A floor robot's front caster swivels on this pin. Take the roof of the caster's well as datum, heights upward. Above it the chassis has a boss with a 4.2 mm bore, 8.3 mm long. Below it the plastic fork's hub reaches from −0.1 to −3.7 mm, with a 3.96 mm bore. The caster's roller turns just underneath, its top at −5.7 mm.

The fork's top bears on the roof and carries the weight, so the pin guides the caster and keeps it from falling out when the robot is lifted. As worst case take the full robot's weight, 29 N, pushing sideways at floor level, 27.7 mm below the datum. Leads pass 7 mm above the boss. The well gets wet. The number is 100,000 a year.

Bending is greatest at the well's roof: 29 N × 27.7 mm = 803 N mm. On a 4 mm shank that gives 803/6.28 = 128 MPa, well within cold-headed steel. Zinc plating protects it in the wet well.

A head of 7 mm, 1.5 thick, holds the fork's hub from below. It ends at −5.2 mm, above the roller. It needs only 4.6 mm of 4 mm wire, so it can be upset in one blow, with hardly any waste at this volume. The shank is a press fit of 0.04 mm in the hub and turns with 0.2 mm of play in the chassis boss.

A groove of 3.2 mm, 0.65 wide, begins 0.15 mm above the boss and takes a standard E-clip, which can be pulled off to change the caster. The bending has died out there, so the thinner section does no harm. The tip is chamfered to enter the bores, and stands 2.4 mm above the boss.

The model, in CadQuery:

```python
"""Caster stem. z = 0 is the floor and z points up; the roof of the caster's well, the datum of the heights, is at WELL_Z."""

import cadquery as cq

WALL = 2
CLIP_GROOVE = 3.2
CLIP_W = 0.65
WELL_Z = 27.7
STEM_D = 4
STEM_BOSS_Z = 36

FORK_TOP = WELL_Z - 1.7
STEM_PROFILE = [
    (0, FORK_TOP - WALL - 1.5),
    (3.2, FORK_TOP - WALL - 1.5),
    (3.5, FORK_TOP - WALL - 1.2),
    (3.5, FORK_TOP - WALL),
    (STEM_D / 2, FORK_TOP - WALL),
    (STEM_D / 2, STEM_BOSS_Z + 2),
    (STEM_D / 2 - 0.3, STEM_BOSS_Z + 2.4),
    (0, STEM_BOSS_Z + 2.4),
]
STEM_CLIP = STEM_BOSS_Z + 0.15


def make_caster_stem():
    stem = cq.Workplane("XZ").polyline(STEM_PROFILE).close().revolve(360, (0, 0), (0, 1))
    groove = (
        cq.Workplane("XY")
        .workplane(offset=STEM_CLIP)
        .circle((STEM_D + 1) / 2)
        .circle(CLIP_GROOVE / 2)
        .extrude(CLIP_W)
    )
    return stem.cut(groove)


result = make_caster_stem()
```
